A seed row swings up and down behind a toolbar, and this part, fixed to the toolbar, must stop it at both ends of its swing and anchor its spring. Measured from the row's pivot, the 30 mm square toolbar has its rear face 14 mm ahead and its middle 115 mm below; an 8 mm cross pin in the row moves on an 88.5 mm radius, from 13 mm behind and 88 mm below to 53 mm behind and 71 mm below, with retaining clips 59 mm apart, and the row's 25 mm wide lower bar starts 1 mm behind the pivot at the toolbar's height. One M6 U-bolt, legs 36.4 mm apart one above the other, holds the part; the pin strikes with up to 1 kN, the spring pulls 400 N on a tab welded on near the middle, and twenty a year work in wet soil.

The row has to pass between the two stops, so the shape is a U: a web on the toolbar and an ear on each side. I cut it from 4 mm stainless 304 and fold it with 5 mm inside bends. The inside is 50 mm wide, which lets the 25 mm bar swing freely, and the outside is 58 mm, half a millimetre short of each clip.

Each ear has an arc slot, 8.3 mm wide, on the pin's path. Its two ends are the stops, so no separate buffers are needed. The ears rise to the rear because the path does.

The web is the part to watch. It is held on its centre line while the ears pull 27 mm to either side. With 500 N an ear that is 13.5 Nm, on a 58 mm high section less two 6.6 mm holes: about 113 MPa, roughly half of yield.

The ears stand close together, so the second fold needs a gooseneck punch.

The model, in FreeCAD:

```python
"""Heel bracket. Anchors the spring and straddles the front end of the row's lower bar; the cross pin ends the row's swing at each end of the slots.

The origin is the middle of the web's face on the toolbar, 14 mm ahead of the row's pivot and 115 mm below it; x runs across the row, y up and z to the rear.
"""

import FreeCAD as App
import Part
from FreeCAD import Vector
from math import atan2, cos, degrees, hypot, radians, sin, tan

ROW_FLOAT = 28
BAR = 25
LADDER_H = 115
HEEL_U = 1
FRONT_LEAN = 5
FRONT_RUNG_FOOT = (HEEL_U + BAR / 2 + 1, BAR / 2 - LADDER_H)
HEEL_WEB_U = -10
ROW_BRACKET_T = 4
ROW_BRACKET_R = 5
ROW_BRACKET_H = 58
U_BOLT_V = 18.2
HEEL_BRACKET_IN = 50
STOP_PIN_D = 8
STOP_PIN_RISE = 15
X = Vector(1, 0, 0)
Y = Vector(0, 1, 0)
Z = Vector(0, 0, 1)


def polar(radius, angle, centre=(0, 0)):
    return centre[0] + radius * cos(radians(angle)), centre[1] + radius * sin(radians(angle))


def outline(*corners):
    """A polygon; a third number rounds that corner."""
    points = [Vector(c[0], c[1], 0) for c in corners]
    path = []
    for i, (x, y, *radius) in enumerate(corners):
        corner = points[i]
        if radius:
            r = radius[0]
            back = (points[i - 1] - corner).normalize()
            ahead = (points[(i + 1) % len(points)] - corner).normalize()
            half = back.getAngle(ahead) / 2
            middle = corner + (back + ahead).normalize() * (r / sin(half) - r)
            path.append((corner + back * (r / tan(half)), middle, corner + ahead * (r / tan(half))))
        else:
            path.append((corner,))
    edges = []
    for before, after in zip(path[-1:] + path[:-1], path):
        edges.append(Part.LineSegment(before[-1], after[0]).toShape())
        if len(after) == 3:
            edges.append(Part.Arc(*after).toShape())
    return Part.Face(Part.Wire(edges))


def arc_slot(centre, radius, start, end, width):
    """A round-ended slot along an arc."""
    def at(r, angle):
        return Vector(*polar(r, angle, centre), 0)

    inner, outer, middle = radius - width / 2, radius + width / 2, (start + end) / 2
    start_tip = Vector(*polar(width / 2, start - 90, polar(radius, start, centre)), 0)
    end_tip = Vector(*polar(width / 2, end + 90, polar(radius, end, centre)), 0)
    arcs = [
        Part.Arc(at(outer, start), at(outer, middle), at(outer, end)),
        Part.Arc(at(outer, end), end_tip, at(inner, end)),
        Part.Arc(at(inner, end), at(inner, middle), at(inner, start)),
        Part.Arc(at(inner, start), start_tip, at(outer, start)),
    ]
    return Part.Face(Part.Wire([arc.toShape() for arc in arcs]))


STOP_PIN_AT = polar(STOP_PIN_RISE, 90 + FRONT_LEAN, FRONT_RUNG_FOOT)


def heel_ear(sheet):
    half, reach, start = ROW_BRACKET_H / 2, hypot(*STOP_PIN_AT), degrees(atan2(STOP_PIN_AT[1], STOP_PIN_AT[0]))
    corners = (0, -half), (12, -half, 4), (12, 12, 10), (46, 23, 40), (74, 42, 9), (60, 60, 9), (35, 43, 30), (7, 38, 5), (5, half, 2), (0, half)
    pivot = (-HEEL_WEB_U - ROW_BRACKET_R, LADDER_H)
    slot = arc_slot(pivot, reach, start + 0.1, start + ROW_FLOAT - 0.1, STOP_PIN_D + 0.3)
    return outline(*corners).extrude(Z * sheet).cut(slot.extrude(Z * sheet))


inside = HEEL_BRACKET_IN

sheet, web = ROW_BRACKET_T, inside - 2 * ROW_BRACKET_R
half = ROW_BRACKET_H / 2

bracket = Part.makeBox(web, ROW_BRACKET_H, sheet, Vector(-web / 2, -half, 0))
for y in (-U_BOLT_V, U_BOLT_V):
    bracket = bracket.cut(Part.makeCylinder(3.3, sheet + 2, Vector(0, y, -1)))

# The bend, from the end of the web up to the ear
section = Part.Face(Part.makePolygon([
    Vector(web / 2, -half, 0),
    Vector(web / 2, half, 0),
    Vector(web / 2, half, sheet),
    Vector(web / 2, -half, sheet),
    Vector(web / 2, -half, 0),
]))
corner = section.revolve(Vector(web / 2, 0, sheet + ROW_BRACKET_R), -Y, 90)

# The ear stands on the bend, its thickness inwards
ear = heel_ear(sheet)
ear.Placement = App.Placement(Vector(inside / 2 + sheet, 0, sheet + ROW_BRACKET_R), App.Rotation(Y, -90))

side = corner.fuse(ear)
bracket = bracket.multiFuse([side, side.mirror(Vector(0, 0, 0), X)]).removeSplitter()

result = bracket
Part.show(result)
```
